We need the side of the grater's square top frame that also carries the mains switch. The frame measures 305 mm over its outside faces. The two adjoining sides are 32 × 32 × 3 steel angle, one flange flat on top and pointing inward, the other upright on the outside. They meet this piece at right angles at the corners, and a leg of the same angle stands under each corner.

The switch box goes on the outside face. It has two M4 screws with an M4 earth stud midway between them, all 17 mm below the frame's top. Measured from the middle of the side towards the front, they lie at 95, 113 and 131 mm. The two screws take their nuts from inside; the stud is put through from inside, with a serrated washer under its head. The earth stud must make electrical contact with the stand.

The load is light: a finger on the switch, and this side's share of a 40 N push on the machine. Coconut juice gets wiped off it. 1,500 a year.

The neighbours are 32 × 32 × 3 angle, so the same section in S235 lets the flanges run on round each corner and weld without packing. I saw both ends at 45 degrees. The piece is 305 mm along its outside face and 241 along the inner edge of the top flange.

The switch fixings go through the upright flange. Three 4.5 mm holes clear M4, at 95, 113 and 131 mm from the middle and 17 below the top, which is close to the middle of the 32 mm flange. The outermost hole is 18.5 mm from the inside face of the adjoining side, so a nut and a socket still fit in the corner.

The holes are drilled in a jig before welding, since the holes drilled in the back of the box must match them. The piece is painted against juice, with the earth stud's seat on the inside face masked so that its washer bites on bare metal.

The part in CadQuery (millimetres):

```python
"""Switch member, drawn upside down: z runs down from the frame's top.

x runs from the middle of the side towards the front, y inward from the outside face.
"""

import cadquery as cq

HEIGHT = 850
TOP = 305
ANGLE, ANGLE_T = 32, 3
SWITCH_X = -113
SWITCH_Z = 808
FIX_Y = 25
FIX_X = (-18, 0, 18)
FIX_HOLE = 4.5


def make_top_member():
    # rolled angle without its root radius
    angle = (
        cq.Workplane("YZ")
        .polyline([
            (0, 0),
            (ANGLE, 0),
            (ANGLE, ANGLE_T),
            (ANGLE_T, ANGLE_T),
            (ANGLE_T, ANGLE),
            (0, ANGLE),
        ])
        .close()
        .extrude(TOP / 2, both=True)
    )
    # plan with both ends mitred at 45 degrees
    plan = (
        cq.Workplane("XY")
        .polyline([
            (-TOP / 2, 0),
            (TOP / 2, 0),
            (TOP / 2 - ANGLE, ANGLE),
            (-TOP / 2 + ANGLE, ANGLE),
        ])
        .close()
        .extrude(ANGLE)
    )
    return angle.intersect(plan)


SWITCH_HOLES = [(-SWITCH_X - x, HEIGHT - SWITCH_Z - FIX_Y) for x in FIX_X]

result = (
    make_top_member()
    .copyWorkplane(cq.Workplane("XZ"))
    .pushPoints(SWITCH_HOLES)
    .hole(FIX_HOLE, ANGLE_T)
)
```
